The rotor of a vacuum pump floats magnetically. Two identical electromagnets, one above and one below a steel thrust disc, hold its height. Design the magnet's core; with two in each pump, 400 a year are needed.

- The thrust disc has a radius of 20 mm. The core's face stands 0.3 mm from it.
- A shaft of up to 20 mm diameter turns at 48,000 rpm through the core's middle.
- The housing's bore is 48 mm.
- A spacer ring bears on the core's face from 42 mm diameter outward and sets the gap.
- The coil's leads leave sideways, toward a channel in the housing.
- The rotor weighs about 1.1 kg (11 N). Provide at least 50 N of pull for surges.
- Traces of fluorinated gas may reach the core in spite of a nitrogen purge.

The core must carry flux and resist corrosion. Ferritic stainless 430 does both, and a ring with one groove is simple to turn.

It is a pot with two ring-shaped poles. The 21 mm bore clears the shaft by 0.5 mm a side, and the 47.9 mm outside fits the housing. The coil groove runs from 13 to 18.5 mm radius. That leaves 185 mm² on the inner pole and 181 mm² of outer pole facing the disc, so the flux is about equally dense in both gaps. Behind its face the outer pole has 727 mm² of steel, so the inner pole saturates first, though well above the 0.6 T needed here.

At 0.6 T the pull is B²A/2μ₀ = 52 N. Two gaps of 0.3 mm then need about 290 ampere-turns, which the groove, 5.5 mm wide and 12 mm deep, can hold.

The floor behind the groove is 3 mm thick. Its smallest flux section, 245 mm², exceeds the inner pole's. A 4 mm side hole at half the groove's depth lets the leads out.

CAD program (CadQuery, mm):

```python
"""Axial bearing."""

import cadquery as cq

COLUMN_BORE_R = 24
STATOR_R = COLUMN_BORE_R - 0.05
POT_H = 15
POT_BORE_R = 10.5
POT_GROOVE_RS = (13, 18.5)
POT_GROOVE_H = 12
POT_LEAD_D = 4


def make_axial_bearing():
    """A pot magnet whose two ring poles face the thrust disc at z = 0."""
    pot = cq.Workplane("XY").circle(STATOR_R).circle(POT_BORE_R).extrude(-POT_H)
    groove = (
        cq.Workplane("XY")
        .circle(POT_GROOVE_RS[1])
        .circle(POT_GROOVE_RS[0])
        .extrude(-POT_GROOVE_H)
    )
    lead = (
        cq.Workplane("YZ", origin=(-STATOR_R, 0, -POT_GROOVE_H / 2))
        .circle(POT_LEAD_D / 2)
        .extrude(STATOR_R - POT_GROOVE_RS[1] + 1)
    )
    return pot.cut(groove).cut(lead)


result = make_axial_bearing()
```
